The base joins everything on a swivelling operator's console: screen post and button box stand on it, and the keyboard tray and a pivot pin are fixed below.

x from the console's middle, y from the machine's face (toward the operator is negative), z from the floor:
- Pivot: 28 mm pin against the underside, z = 1103, at y = -368, held by an M12 screw from below.
- Stop key, 5 wide: 7 deep in the underside, on a 20 mm radius round the pivot, ±25° about a line toward the operator, turned 10° to +x.
- Screen post, 76 × 50, centred over the pivot, with a 26 mm round lobe about each screw: M6 from below at x = ±43, y = -388.
- Button box: x = ±100, y = -410 to -480; M3 from below at x = ±97, y = -425 and -455.
- Tray, hung below: M6 screws from below at x = ±20, ±60, y = -467.
- The arm turns close under it.
- An operator leans on the tray: 200 N at y = -652.
- 200 a year.

Every neighbour meets a flat face, above or below, so a plate will do: 12 mm 6061, laser-cut to its outline and left bare. Only the key's pocket needs a mill.

The thickness comes from the lean. The worst section runs through the post's screws and the key's pocket at y = -388, where about 80 mm of full plate is left. It sees 200 × 264 = 53 N·m, and 53,000 / (80 × 12² / 6) = 28 MPa. Twelve millimetres also gives the M12 a full diameter of thread, and leaves 5 above the pocket.

The outline follows the load. It is 212 wide under the button box, 6 mm more than the box at each side, and narrows to 84 behind the post.

The post's and the box's screws are countersunk, which leaves the underside flush. The arm does not ask for it: it is 50 wide, and even at its 60° stop its edge stays 14 mm from the middle of the nearest screw. The tray's four M6 thread straight into the plate, so no nuts show inside the button box.

The model, in FreeCAD:

```python
"""Console base."""

import math
import FreeCAD as App
import Part
from FreeCAD import Vector

LINK_Z = (1012, 1062)
SWIVEL_Y = -368
FRICTION_T, ARM_HIGH, BASE_T = 3, 35, 12
ARM_Z = LINK_Z[1] + FRICTION_T
BASE_Z = ARM_Z + ARM_HIGH + FRICTION_T
SWIVEL = (-60, 40)
STOP_KEY = dict(r=20, half=25, wide=5, sunk=7)  # an arc of steel that runs in a slot of the arm
BOX_HALF = 100
BOX_Y = (-410, -480)
BOX_END_T = 6
BOX_SCREW_Y = (-425, -455)
TRAY_SCREWS = [(x, -467) for x in (-60, -20, 20, 60)]
POST_LOBE = (43, SWIVEL_Y - 20)
CLEAR = {2.5: 2.9, 3: 3.4, 4: 4.5, 5: 5.5, 6: 6.6, 8: 9}
BOTH = (-1, 1)


def sin(a):
    return math.sin(math.radians(a))


def cos(a):
    return math.cos(math.radians(a))


def outline(points, z):
    """A face at height z through corners (x, y, radius)."""
    corners = [Vector(x, y, z) for x, y, r in points]
    arcs = []
    for i, (x, y, r) in enumerate(points):
        p = corners[i]
        back = (corners[i - 1] - p).normalize()
        ahead = (corners[(i + 1) % len(corners)] - p).normalize()
        half_angle = back.getAngle(ahead) / 2
        inward = (back + ahead).normalize()
        t = r / math.tan(half_angle)
        arcs.append((p + back * t, p + inward * (r / math.sin(half_angle) - r), p + ahead * t))
    edges = []
    for i, (start, middle, end) in enumerate(arcs):
        edges.append(Part.Arc(start, middle, end).toShape())
        edges.append(Part.LineSegment(end, arcs[(i + 1) % len(arcs)][0]).toShape())
    return Part.Face(Part.Wire(edges))


def drill(spots, d, deep):
    return [Part.makeCylinder(d / 2, deep, p) for p in spots]


def sink(spots, d, mouth):
    """A countersink or lead-in of 90 degrees on a hole of diameter d."""
    return [Part.makeCone(mouth / 2, d / 2, (mouth - d) / 2, p) for p in spots]


def countersink(spots, m, thick):
    return drill(spots, CLEAR[m], thick) + sink(spots, CLEAR[m], round(2.24 * m + 0.1, 1))


def arc_slot(centre, r, middle, half, wide, deep):
    """A slot along an arc about Z; `middle` is the angle of the slot's middle."""
    def at(radius, a):
        return centre + Vector(radius * cos(a), radius * sin(a), 0)

    a, b = middle - half, middle + half
    inner, outer = r - wide / 2, r + wide / 2
    start_tip = at(r, a) + Vector(sin(a), -cos(a), 0) * (wide / 2)
    end_tip = at(r, b) + Vector(-sin(b), cos(b), 0) * (wide / 2)
    edges = [
        Part.Arc(at(outer, a), at(outer, middle), at(outer, b)).toShape(),
        Part.Arc(at(outer, b), end_tip, at(inner, b)).toShape(),
        Part.Arc(at(inner, b), at(inner, middle), at(inner, a)).toShape(),
        Part.Arc(at(inner, a), start_tip, at(outer, a)).toShape(),
    ]
    return Part.Face(Part.Wire(edges)).extrude(Vector(0, 0, deep))


SWIVEL_AT = Vector(0, SWIVEL_Y, BASE_Z)
POST_FEET = [Vector(s * POST_LOBE[0], POST_LOBE[1], BASE_Z) for s in BOTH]
BOX_FEET = [Vector(s * (BOX_HALF - BOX_END_T / 2), y, BASE_Z) for s in BOTH for y in BOX_SCREW_Y]


def key_pocket(pivot):
    middle = -90 - sum(SWIVEL) / 2
    return arc_slot(pivot, STOP_KEY["r"], middle, STOP_KEY["half"], STOP_KEY["wide"] + 0.1, STOP_KEY["sunk"])


def make_console_base():
    half = [(BOX_HALF + 6, BOX_Y[1], 3), (BOX_HALF + 6, BOX_Y[0] + 4, 5), (60, SWIVEL_Y - 18, 10), (42, SWIVEL_Y + 28, 15)]
    points = half + [(-x, y, r) for x, y, r in half[::-1]]
    part = outline(points, BASE_Z).extrude(Vector(0, 0, BASE_T))
    cuts = drill([SWIVEL_AT], 12, BASE_T)
    cuts.append(key_pocket(SWIVEL_AT))
    cuts += countersink(POST_FEET, 6, BASE_T)
    cuts += countersink(BOX_FEET, 3, BASE_T)
    cuts += drill([Vector(x, y, BASE_Z) for x, y in TRAY_SCREWS], 6, BASE_T)
    for tool in cuts:
        part = part.cut(tool)
    return part.removeSplitter()


result = make_console_base()
Part.show(result)
```
